Each wheel arm of a rover pivots on a block outside the tub's 2.5 mm side wall. This part backs the wall from inside and passes the load on. Positions are from the rover's middle / above the tub's floor, in mm.

- Pivot pin: 35 across, at 184/35. It is pushed in from inside, and its 42 mm head seats on the part.
- Four M8 screws go outward at 148 and 220, heights 16 and 72. A side force on the wheel loads the block with 490 N m about the vertical and 480 N m about the lengthwise axis.
- One M6 screw comes in through the wall at 108/36.
- The floor is aluminium and weldable. So is a bulkhead whose plate stands at 243 to 246, cut away to fit the part.
- Keep clear of a battery guide that ends at 57, and of a steel hatch nut in the floor at 130: it is 11 across, and its rim is 12 from the wall.
- Dry inside. 80 a year.

The moment about the vertical alone pulls 490 / (2 × 0.072) = 3,400 N on a screw. A 2.5 mm wall would dish under that, so the load has to reach floor and bulkhead directly. A flat plate of 10 mm 6061-T6 does that, and can be welded to both. Laser cutting gives outline and clearance holes; only the M6 thread is cut afterwards.

The plate stands on the floor from 96 to 252 mm, a foot 156 mm long. The hatch nut leaves only 2 mm beside it, too little for a weld, so the floor weld is left out from 120 to 140 mm. It rises 110 mm along the bulkhead and passes it by 6 mm, which leaves room for a weld on the far side. The upper corner away from the bulkhead is cut off at a slope, since no screw or weld lies there.

The pin's hole is 36 mm: the outer block guides the pin, and the plate only carries its head. The M8 holes are 9 mm, so small weld distortion does not stop the screws. The M6 screw pulls the wall against the plate's free end.

The part in build123d (millimetres):

```python
"""Pivot backer."""

from build123d import *

CLEAR = {3: 3.4, 4: 4.5, 5: 5.5, 6: 6.6, 8: 9, 10: 11}  # clearance holes
FLOOR_Z = 422
FLOOR_T = 3
WALL_Z = FLOOR_Z + FLOOR_T
BACKER_BOLT = (108, 461)
BACKER_X, BACKER_H, BACKER_T = (96, 252), 110, 10  # leads a pivot's moments into floor and bulkhead
PIVOT_X = 184
PIVOT_Z = 460
PIVOT_D = 35
BLOCK_BOLTS = [(x, z) for x in (-36, 36) for z in (441, 497)]
ON = (Align.CENTER, Align.CENTER, Align.MIN)
CUT = Mode.SUBTRACT


def outline(corners, plane=Plane.XY):
    """A sketch through the corners, rounded where they have a radius."""
    area = sum(a[0] * b[1] - a[1] * b[0] for a, b in zip(corners, [*corners[1:], corners[0]]))
    with BuildSketch(plane, mode=Mode.PRIVATE) as sketch:
        Polygon(*[c[:2] for c in (corners if area > 0 else corners[::-1])], align=None)
        for c in corners:
            if len(c) > 2:
                fillet(sketch.vertices().sort_by_distance((c[0], c[1], 0))[0], c[2])
    return sketch.sketch


def disc(d, z0, z1, at=((0, 0),), mode=Mode.ADD, plane=Plane.XY):
    with Locations(*[plane.location * Pos(x, y, min(z0, z1)) for x, y in at]):
        Cylinder(d / 2, abs(z1 - z0), align=ON, mode=mode)


def drill(d, z0, z1, at=((0, 0),), plane=Plane.XY):
    disc(d, z0, z1, at, CUT, plane)


def pierce(d, at):
    """Round holes in the sketch that is being drawn."""
    with Locations(*at):
        Circle(d / 2, mode=CUT)


def pivot_holes(e):
    """The holes that side wall and backer share, in their flats."""
    pierce(PIVOT_D + 1, [(e * PIVOT_X, PIVOT_Z - WALL_Z)])
    pierce(CLEAR[8], [(e * (PIVOT_X + x), z - WALL_Z) for x, z in BLOCK_BOLTS])


def flat_pivot_backer():
    with BuildSketch() as flat:
        add(outline([(BACKER_X[0], 0), (BACKER_X[1], 0), (BACKER_X[1], BACKER_H), (PIVOT_X - 50, BACKER_H, 10), (BACKER_X[0], BACKER_H / 2, 10)]))
        pivot_holes(1)
    return flat.sketch


with BuildPart() as backer:
    extrude(flat_pivot_backer(), BACKER_T, dir=(0, 0, 1))
    drill(6, 0, BACKER_T, [(BACKER_BOLT[0], BACKER_BOLT[1] - WALL_Z)])

result = backer.part
```
